Before delivery a swinging manipulator runs unloaded on a frame that only lies on the workshop floor. This part is a leg that keeps it from tipping. It starts at the frame's vertical side, which is 150 mm high and 520 mm from the column's centre, and runs straight out along the floor at right angles to that side. The arm's end travels up to 4.5 m from the column's centre, so the leg must reach past 5 m. On one of the legs a 50 mm square brace from the column lands 150 mm above the floor, 1,275 mm out from the frame. The shop is dry and indoors, and six legs are needed a year.

The leg has to be long, straight and as high as the frame; nothing else about it is special. A channel with two square ends gives that. Rolled channels don't come in 150 x 100 x 6 mm, so it is folded to order from 6 mm plate, on a press brake that takes the full 4.8 m. The folds leave round corners, about 6 mm inside and 12 mm outside, where the program draws them sharp.

- **Height:** 150 mm, level with the frame, so the brace lands on its top flange.
- **Flanges:** 100 mm wide, which leaves room for the 50 mm brace and its weld.
- **Length:** 4,800 mm. From the frame's side at 520 mm it ends 5,320 mm from the column, about 0.8 m beyond the arm's end mass.
- **Wall:** 6 mm. The section as drawn is 2,028 mm², so a leg weighs about 76 kg; the round corners take off just under 2 kg.

S235 is enough, since the frame never carries the rated load. The near end is cut square because the leg meets the frame at a right angle, and it is welded there.

CAD program (CadQuery, mm):

```python
"""Floor beam, drawn standing on its near end: z runs along it from the frame's side, and +x is up once it lies on the floor.

The origin is on the back of the web at half the height, 75 above the floor; the flanges point to +y.
"""

import cadquery as cq

STAND_HIGH = 150
FLOOR_FLANGE, FLOOR_WALL = 100, 6
FLOOR_LONG = 4800


def channel(wide, deep, wall):
    """A channel's section: its back on the x axis, its legs toward +y."""
    half = wide / 2
    return cq.Workplane("XY").polyline([
        (-half, 0), (half, 0), (half, deep), (half - wall, deep),
        (half - wall, wall), (wall - half, wall), (wall - half, deep), (-half, deep),
    ]).close()


result = channel(STAND_HIGH, FLOOR_FLANGE, FLOOR_WALL).extrude(FLOOR_LONG)
```
